Design the cover over the quadcopter's electronics. Students lift it off by hand to reach the USB socket, so it should hold with 5 to 10 N. Datum: belly z = 0, x forward, origin amidships.

Behind x = -20.5 it stands on the frame's ledge at z = 46; in front it rests on a bridge, x = 49 to 63 and out to round ends at y = ±39, with its top at z = 58.2. Inside the skirt the frame's wall round the electrics rises to z = 51, with its outer sides at y = ±28.4; across the tail, between y = ±18, it rises to z = 60. Magnets of 6.35 x 1.59 mm lie 0.6 mm under those faces at (54, ±10.5) and (-63, ±33).

The front arms fold in below, with their tops at z = 56.2. Their 28 mm motors then stand at (-28.6, ±45.2), up to z = 84. Stop lugs on the arms sweep a 16.5 mm radius about (56, ±32), up to z = 55.7. Leads inside arch to z = 71. Propellers sweep 127 mm circles about (±130, ±75). The rear hinge bosses, 27 mm across, rise through the sides near x = -48. We need 50 a year.

Nothing loads this cover but its own weight, air and a hand, so a 1.6 mm printed PLA shell is enough. It prints crown upward on supports.

The crown reaches z = 76.5, and its underside 74.9. That clears the receiver's leads, the highest, by over 2 mm. Near x = 33 the underside has come down to 70.2, and the front motors' leads arch to 70.1 there, so these soft loops must be pressed 1 mm lower before the lid goes on. Ahead of x = -20.5 the rim stops at z = 56.6, leaving 0.4 mm over the folding arms. Two scallops of 15 mm radius give the folded motors 1 mm all round; hot motors should cool before they are folded in beside PLA.

Four magnets answer those below. Each slides into a slot 6.6 mm wide and 1.8 mm high over a 0.6 mm skin, and is glued, so the print need not pause.

Magnets resist lifting better than sliding, so a rib drops in 0.3 mm ahead of the bridge and keeps the lid from moving back. It is 30 mm wide: the arms' stop lugs reach in to y = 15.5, and the rib ends at y = 15. The skirt is cut 0.3 mm clear of the rear hinge bosses.

The inside is cut for the same play elsewhere. Uncut, the rear magnet bosses would touch the frame's wall at y = ±28.4, the scallops' walls would clear that wall by only 0.15 mm, and the shoulders would overlap the bridge's round ends by about 0.15 mm. So the inside is cut back to y = ±28.7 from x = -70.5 to -20.5, up to z = 51.3, which leaves the scallops' walls 1.45 mm thick at their thinnest, and to z = 58.5 over the bridge's ends. This last cut follows the round ends 0.3 mm outside them and goes no further: that leaves over 1 mm of shell, but nearer the rim it would break through.

The part in FreeCAD (millimetres):

```python
"""Lid."""

import FreeCAD as App
import Part
from FreeCAD import Vector
from math import radians, sqrt, tan

MOTOR_X, MOTOR_Y = 130, 75
BEARING_W = 6
MAGNET_ROOM, MAGNET_SLOT, MAGNET_COVER, MAGNET_BOSS = 6.6, 1.8, 0.6, 9.2
WALL = 2
SHELF_Z = 42
LEDGE_Z = 46
FLANK_Y, FLANK_FLARE, FLANK_LEAN = 35.5, 4.5, 11  # half width at x = 0 on the shelf, and its angles
TAIL_X = -75
TAIL_R = 17
LUG_Z = 37
TUB_END_X, TUB_Y, TUB_WALL, LIP_Z = -70.5, 26.8, 1.6, 51  # the frame's wall round the electrics: its inner faces, thickness and top
LID_WALL, LID_Z, SKIRT_X = 1.6, 56.6, -20.5
CROWN_X, CROWN_Z, CROWN_R = -15, 76.5, 275
BROW_X, BROW_R, BROW_LEAN, LID_Y, LID_CORNER = 74, 166, 20, 46, 15
NOTCH = [(21.5, LID_Y), (15, 40.5), (-16, 38.8)]
NOTCH_R, SCALLOP_TIP_R = 5, 2.5
SCALLOP_R, SHOULDER_Y = 15, 49
SHOULDER = [(-95, 18.2, 57, 1.5), (-76, 19.6, 59.5, 1.4), (-57, 21, 58.3, 1.3), (-38, 22.4, 56.9, 1.2), (-19, 23.7, 53.4, 1.15), (0, 25, 53.4, 1.15),
            (19, 26.1, 56.8, 1.2), (38, 26.9, 58, 1.4), (57, 26.4, 58.3, 1.8), (76, 23.3, 56.8, 3)]  # x, the crown's half width, z at SHOULDER_Y, how hollow
FRONT_MAGNET, REAR_MAGNET = (54, 10.5), (-63, 33)
LID_RIB_W, LID_PLAY = 30, 0.3  # the rib ends short of where the front arms' stop lugs swing
BEAM = 14
PIVOT_X = 56
PIVOT_Y = 32
FRONT_FOLD = 141
ARM_Z = SHELF_Z + 0.2
ARM_TOP = ARM_Z + BEAM
BRIDGE_Z = ARM_TOP + 0.2
BRIDGE_T = 1.8
BRIDGE_W = 14
HUB_FACE, HUB_YAW, HUB_DIP = (-46.5, 55, 29.6), 7, 12.5  # the outer end of the left rear hinge, and the angles of its axis
HUB_L = 17
HUB_SEAT_D = 27
LOCK_DEPTH = 2.2
HUB_WALL = 2.2
SHOULDER_Z = -7.5
BEARING_ROOM = 20.2
REAR_BEARING_Z = SHOULDER_Z - BEARING_W
X_AXIS, Y_AXIS, Z_AXIS = Vector(1, 0, 0), Vector(0, 1, 0), Vector(0, 0, 1)


def opposite(v):
    """The point on the right side that answers to one on the left."""
    return Vector(v.x, -v.y, v.z)


def across(place):
    """The place on the right side that answers to one on the left."""
    x, y, z, w = place.Rotation.Q
    return App.Placement(opposite(place.Base), App.Rotation(-x, y, -z, w))


def both(*places):
    return [*places, *map(across, places)]


def flank(x, z):
    """The frame's half width."""
    return FLANK_Y - x * tan(radians(FLANK_FLARE)) - (SHELF_Z - z) * tan(radians(FLANK_LEAN))


PIVOT = Vector(PIVOT_X, PIVOT_Y, 0)
SCALLOP = PIVOT + App.Rotation(Z_AXIS, FRONT_FOLD).multVec(Vector(MOTOR_X, MOTOR_Y, 0) - PIVOT)
HUB = App.Placement(Vector(*HUB_FACE), App.Rotation(Z_AXIS, 180 - HUB_YAW) * App.Rotation(X_AXIS, 90 + HUB_DIP)) \
    * App.Placement(Vector(0, 0, -HUB_L), App.Rotation())
BRIDGE_MAGNETS = both(App.Placement(Vector(*FRONT_MAGNET, BRIDGE_Z + BRIDGE_T + MAGNET_COVER), App.Rotation(Z_AXIS, 180)))
FRAME_MAGNETS = both(App.Placement(Vector(*REAR_MAGNET, LEDGE_Z + MAGNET_COVER), App.Rotation(Z_AXIS, -90)))
LID_MAGNETS = BRIDGE_MAGNETS + FRAME_MAGNETS


def outward(a, b):
    """The outward normal of the outline's line from a to b."""
    d = (b - a).normalize()
    return Vector(d.y, -d.x, 0)


def bend(point, n1, n2, r):
    """A rounded corner between two lines: centre, radius (negative if hollow) and the normals at its ends."""
    return point - (n1 + n2) * (r / (1 + n1.dot(n2))), r, n1, n2


def scallop_tip(point, n, side):
    """The centre of the rounding between the scallop and the line through the point."""
    h = (point - SCALLOP).dot(n) - SCALLOP_TIP_R
    return SCALLOP + n * h + Vector(-n.y, n.x, 0) * (side * sqrt((SCALLOP_R + SCALLOP_TIP_R) ** 2 - h ** 2))


def lid_outline(inset):
    side = [Vector(x, y, 0) for x, y in [(BROW_X, LID_Y), *NOTCH, (SCALLOP.x, flank(SCALLOP.x, SHELF_Z)),
                                         (TAIL_X, flank(TAIL_X, SHELF_Z)), (TAIL_X, 0)]]
    normals = [outward(a, b) for a, b in zip(side, side[1:])]
    brow = Vector(BROW_X - BROW_R, 0, 0)
    corner = Vector(brow.x + sqrt((BROW_R - LID_CORNER) ** 2 - (LID_Y - LID_CORNER) ** 2), LID_Y - LID_CORNER, 0)
    front_tip = scallop_tip(side[2], normals[2], -1)
    rear_tip = scallop_tip(side[5], normals[4], 1)
    to_front = (SCALLOP - front_tip).normalize()
    to_rear = (SCALLOP - rear_tip).normalize()
    arcs = [
        (corner, LID_CORNER, (corner - brow).normalize(), normals[0]),
        bend(side[1], normals[0], normals[1], NOTCH_R),
        bend(side[2], normals[1], normals[2], -NOTCH_R),
        (front_tip, SCALLOP_TIP_R, normals[2], to_front),
        (SCALLOP, -SCALLOP_R, to_front, to_rear),
        (rear_tip, SCALLOP_TIP_R, to_rear, normals[4]),
        bend(side[5], normals[4], normals[5], TAIL_R),
    ]
    arcs += [(opposite(c), r, opposite(n2), opposite(n1)) for c, r, n1, n2 in reversed(arcs)]

    edges = []
    first = last = None
    for centre, r, n1, n2 in arcs:
        start = centre + n1 * (r - inset)
        middle = centre + (n1 + n2).normalize() * (r - inset)
        end = centre + n2 * (r - inset)
        if last is None:
            first = start
        elif (start - last).Length > 1e-6:
            edges.append(Part.LineSegment(last, start).toShape())
        edges.append(Part.Arc(start, middle, end).toShape())
        last = end
    edges.append(Part.Arc(last, Vector(BROW_X - inset, 0, 0), first).toShape())
    return Part.Face(Part.Wire(edges))


def magnet_slot(length):
    """A magnet's room, over its skin; the magnet is slid in from the slot's own +x and glued, since the printer makes no pause"""
    room = Part.makeCylinder(MAGNET_ROOM / 2, MAGNET_SLOT)
    way = Part.makeBox(length, MAGNET_ROOM, MAGNET_SLOT, Vector(0, -MAGNET_ROOM / 2, 0))
    return room.fuse(way).removeSplitter()


def hub_seat(grow):
    """The frame's boss for a rear hub and its bearing."""
    seat_h = LOCK_DEPTH + HUB_WALL + grow
    bearing_h = grow - REAR_BEARING_Z
    seat = Part.makeCylinder(HUB_SEAT_D / 2 + grow, seat_h, Vector(0, 0, -seat_h))
    bearing = Part.makeCylinder(BEARING_ROOM / 2 + HUB_WALL + grow, bearing_h, Vector(0, 0, -bearing_h))
    return seat.fuse(bearing).removeSplitter()


def spline(points):
    curve = Part.BSplineCurve()
    curve.interpolate(points)
    return curve.toShape()


def canopy(inset):
    """The lid as a solid: a crown that is part of a sphere, between two hollow shoulders that twist along it."""
    sections = []
    for x, crease, rim_z, hollow in SHOULDER:
        crease_z = CROWN_Z - CROWN_R + sqrt(CROWN_R ** 2 - (x - CROWN_X) ** 2 - crease ** 2)
        side = [Vector(x, crease + t * (SHOULDER_Y - crease), rim_z + (crease_z - rim_z) * (1 - t) ** hollow - 1.25 * inset)
                for t in (-0.25, 0, 0.25, 0.5, 0.75, 1)]
        other = [opposite(p) for p in side]
        low, other_low = Vector(x, SHOULDER_Y, LUG_Z), Vector(x, -SHOULDER_Y, LUG_Z)
        sections.append(Part.Wire([
            spline(side),
            Part.LineSegment(side[-1], low).toShape(),
            Part.LineSegment(low, other_low).toShape(),
            Part.LineSegment(other_low, other[-1]).toShape(),
            spline(other[::-1]),
            Part.LineSegment(other[0], side[0]).toShape(),
        ]))
    solid = Part.makeLoft(sections, True, False, False, 8)

    crown = Part.makeSphere(CROWN_R - inset)
    crown.Placement = App.Placement(Vector(CROWN_X, 0, CROWN_Z - CROWN_R), App.Rotation(Y_AXIS, 90))
    solid = solid.common(crown)

    outline = lid_outline(inset)
    outline.translate(Vector(0, 0, LEDGE_Z - inset))
    solid = solid.common(outline.extrude(Vector(0, 0, CROWN_Z)))

    lean = 25 * tan(radians(BROW_LEAN))
    brow = Part.makeCone(BROW_R - inset + lean, BROW_R - inset - lean, 50)  # the brow leans back
    brow.Placement = App.Placement(Vector(BROW_X - BROW_R, 0, LID_Z + 1 - 25), App.Rotation(Z_AXIS, 180))
    return solid.common(brow).removeSplitter()


lid = canopy(0).cut(canopy(LID_WALL))
# the front arms fold in under it
lid = lid.cut(Part.makeBox(MOTOR_X, MOTOR_X, BEAM, Vector(SKIRT_X, -MOTOR_X / 2, LID_Z - BEAM)))

bosses = []
for place in LID_MAGNETS:
    boss = Part.makeCylinder(MAGNET_BOSS / 2, 2 * BEAM, Vector(0, 0, -MAGNET_COVER))
    bosses.append(boss.transformed(place.toMatrix()))
for place in FRAME_MAGNETS:  # the rear ones run into the skirt
    boss = Part.makeBox(MAGNET_BOSS, MAGNET_BOSS, 2 * BEAM, Vector(-MAGNET_BOSS, -MAGNET_BOSS / 2, -MAGNET_COVER))
    bosses.append(boss.transformed(place.toMatrix()))
rib_x = PIVOT_X + BRIDGE_W / 2 + LID_PLAY
# a rib ahead of the bridge keeps the lid from sliding back
rib = [(rib_x + 0.5, LID_Z - 1), (rib_x + WALL, LID_Z - 1), (rib_x + WALL, CROWN_Z), (rib_x, CROWN_Z), (rib_x, LID_Z - 0.5)]
rib = Part.makePolygon([Vector(x, -LID_RIB_W / 2, z) for x, z in rib + rib[:1]])
bosses.append(Part.Face(rib).extrude(Vector(0, LID_RIB_W, 0)))
bosses = bosses[0].multiFuse(bosses[1:]).removeSplitter().common(canopy(LID_WALL / 2))
lid = lid.fuse(bosses).removeSplitter()

for place in both(HUB):
    lid = lid.cut(hub_seat(LID_PLAY).transformed(place.toMatrix()))
# the rear magnets' bosses and the scallops clear the frame's wall
tub_w = 2 * (TUB_Y + TUB_WALL + LID_PLAY)
lid = lid.cut(Part.makeBox(SKIRT_X - TUB_END_X, tub_w, BEAM, Vector(TUB_END_X, -tub_w / 2, LIP_Z + LID_PLAY - BEAM)))
# the shoulders clear the bridge's round ends
for pivot in (PIVOT, opposite(PIVOT)):
    lid = lid.cut(Part.makeCylinder(BRIDGE_W / 2 + LID_PLAY, BEAM, pivot + Vector(0, 0, BRIDGE_Z + BRIDGE_T + LID_PLAY - BEAM)))
for place in LID_MAGNETS:
    lid = lid.cut(magnet_slot(5).transformed(place.toMatrix()))

result = lid.removeSplitter()
Part.show(result)
```
